This body holds 6.9 bar around the piston of a pneumatic gripper and carries the gripper on its host; 1,000 are needed a year. Measured from the bore axis and the lower face, a 32 mm piston stops at 13 mm height, on a 26 mm bumper 2 mm thick that rests at 11 mm on a floor that holds a rod bush (16 mm outside, 6 mm long) and a 10 x 2.5 mm O-ring below it, held by a 14 mm pilot 1.8 mm high, while a cap with a 33.8 mm rim has its top at 50.5 mm, under a DIN 472 34 x 1.5 ring. The jaw guide below needs M3 threads at (±16.25, ±16) and (0, ±16) and 3 mm dowels at ±(4.5, 11.5); the host needs M4 threads at ±(16, 17) and 4 mm dowel holes at ±(16, -17) on top, two M5 air ports, and two T-slots 6.5 mm wide behind 5.1 mm mouths for switches.

The T-slots run the full height, so an extruded 6063-T6 profile brings them ready made, in a ridge on one side. Each body is then a sawn length, 53.5 mm high, with bore, cap seat and bush seat turned in one chucking so that they share an axis. It is anodised last.

Pressure asks little: at the profile's thinnest wall around the piston, 3.5 mm, the hoop stress is 0.69 x 17 / 3.5 = 3.4 MPa. The upper port's core hole leaves only 1.1 mm to the relief, but there the same air stands on both sides. The walls are there for the threads.

The piston goes in from the top, past the upper port. That port opens into a 34 mm relief with 20 degree ramps, so the seal passes without touching a hole edge. The same ramp leads from the cap seat into the bore. Both ports lie in the flat rear face and narrow to 2 mm orifices. Two pockets in the underside lighten the 11 mm floor and leave 3.5 mm above them.

The model, in CadQuery:

```python
"""Cylinder body."""

import math
import cadquery as cq

WIDTH, DEPTH = 41, 44
BODY_H = 53.5
CORNER_R = 0.5
EDGE = 0.3  # broken edges and small lead-ins
LEAD = 0.5  # lead-ins of the M4 threads
RIDGE_X, RIDGE_R = 26, 20  # switch ridge: crest, flank radius
SLOT_Y, SLOT_W, SLOT_MOUTH, SLOT_DEPTH, SLOT_LIP, SLOT_R = 4.7, 6.5, 5.1, 4.8, 1.1, 0.3
PITCH = {3: 0.5, 4: 0.7, 5: 0.8}
MOUNT_X, MOUNT_Y, MOUNT_M, MOUNT_DOWEL_D = 16, 17, 4, 4
MOUNT_THREAD, MOUNT_DRILL, MOUNT_DOWEL_DEPTH = 8, 10.5, 6  # depths
MOUNT_DOWEL_LEAD = 0.2
BORE = 32
FLOOR = 11
SEAL_RAMP, SEAL_RAMP_ANGLE = 0.5, 20  # lead-in for the piston seal and the cap seal
RELIEF_D, RELIEF_Z0, RELIEF_Z1 = 34, 30, 43  # the piston seal passes the closing port free in this relief
FLOOR_POCKET_X, FLOOR_POCKET_W, FLOOR_POCKET_L, FLOOR_POCKET_DEPTH = 14.5, 8, 25, 7.5  # lighten the floor
SEAT_D, RING_D, RING_T, RING_GROOVE_W, RING_DEPTH = 34, 35.7, 1.5, 1.6, 1.5
PORT_M, PORT_X, PORT_THREAD, PORT_DRILL = 5, 11.5, 5, 6.5
ORIFICE_D, ORIFICE_DEPTH = 2, 12.5
OPEN_PORT_Z, CLOSE_PORT_Z = FLOOR + 1.2, 38.5
ROD_GLAND_D = 14.2
BUSH_SEAT_D = 16
BUSH_L = 6
CHANNEL_W = 24
BOLT_M = 3
BOLT_X = (WIDTH + CHANNEL_W) / 4
BOLT_Y = 16
BOLT_THREAD = 7
BOLT_DRILL = 8.5
DOWEL_D = 3
DOWEL_X = 4.5
DOWEL_Y = 11.5
DOWEL_DEPTH = 6
PIN_PRESS = 0.02
REAM_STOCK, REAM_RUNOUT = 0.2, 0.6  # the drilled hole is so much narrower and deeper
PLATE_SCREW_Y = 16
CAP_RIM = 1.5
CAP_FLOAT = 0.2
RIDGE_Y = DEPTH / 2 - math.sqrt(RIDGE_R**2 - (RIDGE_R - RIDGE_X + WIDTH / 2) ** 2)  # where crest and flank meet
SEAT_DEPTH = RING_DEPTH + RING_T + CAP_RIM + CAP_FLOAT
RELIEF_RAMP_L = (RELIEF_D - BORE) / 2 / math.tan(math.radians(SEAL_RAMP_ANGLE))
MOUNT_THREADS = [(-MOUNT_X, -MOUNT_Y), (MOUNT_X, MOUNT_Y)]
MOUNT_DOWELS = [(-MOUNT_X, MOUNT_Y), (MOUNT_X, -MOUNT_Y)]
# Underside, as (y, x)
BOLTS = [(sy * BOLT_Y, sx * BOLT_X) for sx, sy in ((1, 1), (-1, 1), (-1, -1), (1, -1))]
DOWELS = [(DOWEL_Y, DOWEL_X), (-DOWEL_Y, -DOWEL_X)]
PLATE_SCREWS = [(PLATE_SCREW_Y, 0), (-PLATE_SCREW_Y, 0)]
# Port face, as (z, x)
PORTS = [(z, PORT_X) for z in (OPEN_PORT_Z, CLOSE_PORT_Z)]

TOP = cq.Workplane("XY", origin=(0, 0, BODY_H))
UNDERSIDE = cq.Workplane("YX")
PORT_FACE = cq.Workplane("ZX", origin=(0, DEPTH / 2, 0))


def mouths(body, face, points):
    """Places for holes in a face of the body."""
    return body.copyWorkplane(face).pushPoints(points)


def plain_hole(body, face, points, d, depth, lead=EDGE):
    """A hole with a 90 degree lead-in."""
    return mouths(body, face, points).cskHole(d, d + 2 * lead, 90, depth)


def reamed_hole(body, face, points, d, depth, lead=EDGE):
    """A blind reamed hole, with the drilled hole beyond it."""
    body = plain_hole(body, face, points, d, depth, lead)
    return mouths(body, face, points).hole(round(d) - REAM_STOCK, depth + REAM_RUNOUT)


def tapped_hole(body, face, points, m, thread, drill, lead=LEAD):
    """A blind coarse thread, plain at its major diameter, with the core hole beyond it."""
    body = plain_hole(body, face, points, m, thread, lead)
    return mouths(body, face, points).hole(m - PITCH[m], drill)


# Extruded section with the switch ridge
body = (
    cq.Workplane("XY")
    .moveTo(WIDTH / 2, DEPTH / 2)
    .lineTo(-WIDTH / 2, DEPTH / 2)
    .lineTo(-WIDTH / 2, -DEPTH / 2)
    .lineTo(WIDTH / 2, -DEPTH / 2)
    .radiusArc((RIDGE_X, -RIDGE_Y), -RIDGE_R)
    .lineTo(RIDGE_X, RIDGE_Y)
    .radiusArc((WIDTH / 2, DEPTH / 2), -RIDGE_R)
    .close()
    .extrude(BODY_H)
    .edges("|Z and <X")
    .fillet(CORNER_R)
    .faces("<Z or >Z")
    .edges()
    .chamfer(EDGE)
)
slot_mouths = (
    cq.Workplane("XY")
    .pushPoints([(RIDGE_X - SLOT_DEPTH / 2, y) for y in (-SLOT_Y, SLOT_Y)])
    .rect(SLOT_DEPTH, SLOT_MOUTH)
    .extrude(BODY_H)
)
slot_chambers = (
    cq.Workplane("XY")
    .pushPoints([(RIDGE_X - (SLOT_DEPTH + SLOT_LIP) / 2, y) for y in (-SLOT_Y, SLOT_Y)])
    .rect(SLOT_DEPTH - SLOT_LIP, SLOT_W)
    .extrude(BODY_H)
)
slots = (
    cq.Workplane("XY")
    .center(RIDGE_X + SLOT_DEPTH / 2, 0)
    .rect(SLOT_DEPTH, DEPTH)
    .extrude(BODY_H)
    .union(slot_mouths)
    .union(slot_chambers)
    .edges("|Z")
    .edges(cq.selectors.BoxSelector((0, -RIDGE_Y, 0), (2 * RIDGE_X, RIDGE_Y, BODY_H)))
    .fillet(SLOT_R)
)
body = body.cut(slots)

# Cap seat and ring groove
body = plain_hole(body, TOP, [(0, 0)], SEAT_D, SEAT_DEPTH)
body = body.cut(
    cq.Workplane("XY", origin=(0, 0, BODY_H - RING_DEPTH - RING_GROOVE_W))
    .circle(RING_D / 2)
    .extrude(RING_GROOVE_W)
)

# Bore, bush seat and rod gland
body = mouths(body, TOP.workplane(offset=-SEAT_DEPTH), [(0, 0)]).cskHole(
    BORE, BORE + 2 * SEAL_RAMP, 2 * SEAL_RAMP_ANGLE, BODY_H - SEAT_DEPTH - FLOOR
)
relief = (
    cq.Workplane("XZ")
    .polyline([
        (BORE / 2, RELIEF_Z0),
        (RELIEF_D / 2, RELIEF_Z0 + RELIEF_RAMP_L),
        (RELIEF_D / 2, RELIEF_Z1 - RELIEF_RAMP_L),
        (BORE / 2, RELIEF_Z1),
    ])
    .close()
    .revolve(360, (0, 0, 0), (0, 1, 0))
)
body = body.cut(relief)
body = plain_hole(body, cq.Workplane("XY", origin=(0, 0, FLOOR)), [(0, 0)], BUSH_SEAT_D, BUSH_L)
body = plain_hole(body, UNDERSIDE, [(0, 0)], ROD_GLAND_D, FLOOR)

# Mounting face
body = tapped_hole(body, TOP, MOUNT_THREADS, MOUNT_M, MOUNT_THREAD, MOUNT_DRILL)
body = reamed_hole(body, TOP, MOUNT_DOWELS, MOUNT_DOWEL_D, MOUNT_DOWEL_DEPTH, MOUNT_DOWEL_LEAD)

# Underside: housing screws, plate screws, dowels and pockets
body = tapped_hole(body, UNDERSIDE, BOLTS + PLATE_SCREWS, BOLT_M, BOLT_THREAD, BOLT_DRILL, EDGE)
body = reamed_hole(body, UNDERSIDE, DOWELS, DOWEL_D - PIN_PRESS, DOWEL_DEPTH)
body = body.cut(
    cq.Workplane("XY")
    .pushPoints([(-FLOOR_POCKET_X, 0), (FLOOR_POCKET_X, 0)])
    .slot2D(FLOOR_POCKET_L, FLOOR_POCKET_W, 90)
    .extrude(FLOOR_POCKET_DEPTH)
)

# Air ports
body = tapped_hole(body, PORT_FACE, PORTS, PORT_M, PORT_THREAD, PORT_DRILL, EDGE)
body = mouths(body, PORT_FACE, PORTS).hole(ORIFICE_D, ORIFICE_DEPTH)

result = body
```
